- Job: carry a side roof beam of a glazed spray booth down to a door jamb, behind a joint between two panes.
- Datum: centre of the jamb's top end. The jamb is a 40 × 40 × 3 steel tube.
- Above: the flat underside of the steel roof beam, 780 mm up, 40 mm deep and in line with the jamb.
- Glass: two 6 mm panes lie against the frame's inner plane, 20 mm inward of the datum. Their 6 mm joint is centred on the jamb. Nothing may pass that plane.
- Load: about 1 kN of roof weight, entering at the beam's inner face. The panes must carry none of it.
- It should hide the joint from outside and block little view.
- Indoors, with some paint mist. 12 a year.

The strut is a column 780 long that must look like part of the glazing. A flat bar 8 × 40 in S235 does both. Its 40 width matches the jamb and covers the 6 joint with 17 to spare on each side. Its 8 thickness sits flush with the inner plane, right under the face where the roof load enters, so the load hardly bends it.

Buckling is the case to check. About the thin axis I = 40 × 8³/12 = 1,707 mm⁴. With hinged ends the bar buckles at π² × 210,000 × 1,707/780² = 5.8 kN, nearly six times the load. A 40 square tube would be stronger still, but would show as a full post.

The bar is sawn square from stock and has no holes. Both ends are welded, to jamb and beam, and it is painted with the frame. Before that, the welds on the inner face are ground flush, or the panes would bear on the beads.

The model, in CadQuery:

```python
"""Front roof strut. Its origin is the middle of its foot, 16 inward of the jamb's centre; x points out of the booth, z up."""

import cadquery as cq

HEIGHT = 2800
TOP_BEAM_W = 120
JAMB_W = 40
TRANSOM_W = 40
TRANSOM_RAIL_W = 30  # two lie on each transom
STRUT_T = 8  # thickness of the flat bar
EAVES = HEIGHT - TOP_BEAM_W
TRANSOM_Z = 1800
TRANSOM_TOP = TRANSOM_Z + TRANSOM_W + 2 * TRANSOM_RAIL_W
foot = TRANSOM_TOP

result = cq.Workplane("XY").box(STRUT_T, JAMB_W, EAVES - foot, centered=(True, True, False))
```
